Three cranks carry a laboratory shaker's platform. This part holds their bearing housings and the motor. Heights are from its underside, x and y from the orbit's centre.

- Housings: 29.97 mm spigots at (0, 60) and (±62, −30), with 45 mm flanges below. Each has three M3 threads on a 38 mm circle, one towards +y.
- These centres must match an equal triangle in a moving plate within some hundredths of a millimetre.
- Motor: 50 mm across, hung below at (95, 60), with a 12 mm boss and three M3 threads on a 36 mm circle, the first 60° from +x. Its belt to crank (0, 60) needs 6 mm of tensioning travel.
- Case posts: M4 threads at (±106, −48) and (±92, 100).
- Any crank: 90 N sideways, 32.5 mm up, with 60 N down, 10 mm off its axis.
- A pulley rim turns 6 mm up.
- Occasional drips; 3,000 a year.

Three centres must match those of another plate. So I laser-cut a flat plate and finish its three 30 mm bores in one set-up, with the same moves as the other's. The spigots are 0.03 mm smaller, so the bores place the housings and the 3.4 mm screw holes only need to clear.

One crank can put 90 × 32.5 + 60 × 10 = 3,500 N mm of tilt into the plate. I use 2.5 mm mild steel, since aluminium of that thickness would bend three times as far. Zinc plating protects it from drips.

The motor's boss lies in a slot 12.5 mm wide, and its screws in slots of 3.4 mm. All run 6 mm along x, straight towards the driven crank, so sliding the motor tightens the belt without turning it.

The outline reaches out to the four case posts and rounds the motor. Where nothing is fixed, in the middle and on the left, it is cut away.

The part in OpenSCAD (millimetres):

```openscad
// Drive base.

$fn = 96;

RIB_Y = [-96, -48, 30, 100];
BASE_SCREWS = [for (p = [[106, RIB_Y[1]], [92, RIB_Y[3]]], s = [-1, 1]) [s * p[0], p[1]]];
CRANKS = [[0, 60], [-62, -30], [62, -30]];  // the driven one first; their centroid is the orbit's centre
PLATE_T = 2.5;
CUP_D = 30;
CUP_PCD = 38;
MOTOR_AT = [95, CRANKS[0][1]];
MOTOR_D = 50;
MOTOR_PCD = 36;
TENSION = 6;
MOTOR_SCREWS = polar_points(MOTOR_PCD / 2, 60);
CUP_SCREWS = polar_points(CUP_PCD / 2, 90);
CORNER_R = 9;

function polar_points(r, start) =
    [for (i = [0:2]) r * [cos(start + 120 * i), sin(start + 120 * i)]];

// A slot along x, with its end centres the given length apart.
module slot(length, d) {
    hull()
        for (s = [-1, 1])
            translate([s * length / 2, 0])
                circle(d = d);
}

// Rounds the outer corners.
module round_outer(r) {
    offset(r = r) offset(delta = -r) children();
}

// Rounds the inner corners.
module round_inner(r) {
    offset(r = -r) offset(delta = r) children();
}

// The holes of the three bearing housings.
module cup_holes(bore) {
    for (c = CRANKS)
        translate(c) {
            circle(d = bore);
            for (p = CUP_SCREWS)
                translate(p)
                    circle(r = 1.7);
        }
}

module base_outline(bore = CUP_D) {
    x0 = BASE_SCREWS[1][0];
    y0 = BASE_SCREWS[1][1];
    x1 = BASE_SCREWS[3][0];
    y1 = BASE_SCREWS[3][1];

    difference() {
        union() {
            difference() {
                round_outer(CORNER_R)
                    round_inner(CORNER_R)
                        polygon([
                            [x0 + 9, y0 - 9], [x0 + 9, y0 + 36],
                            [x1 + 9, 12], [x1 + 9, y1 + 9],
                            [-x1 - 9, y1 + 9], [-x1 - 9, y1 - 16],
                            [-40, 30],
                            [-x0 - 9, y0 + 36], [-x0 - 9, y0 - 9]
                        ]);
                round_outer(CORNER_R)
                    polygon([[-42, -6], [42, -6], [12, 34], [-12, 34]]);
            }
            translate(MOTOR_AT)
                circle(r = MOTOR_D / 2 + 2);
        }
        cup_holes(bore);
        for (p = BASE_SCREWS)
            translate(p)
                circle(r = 2.4);
        translate(MOTOR_AT) {
            slot(TENSION, 12.5);
            for (p = MOTOR_SCREWS)
                translate(p)
                    slot(TENSION, 3.4);
        }
    }
}

linear_extrude(height = PLATE_T)
    base_outline();
```
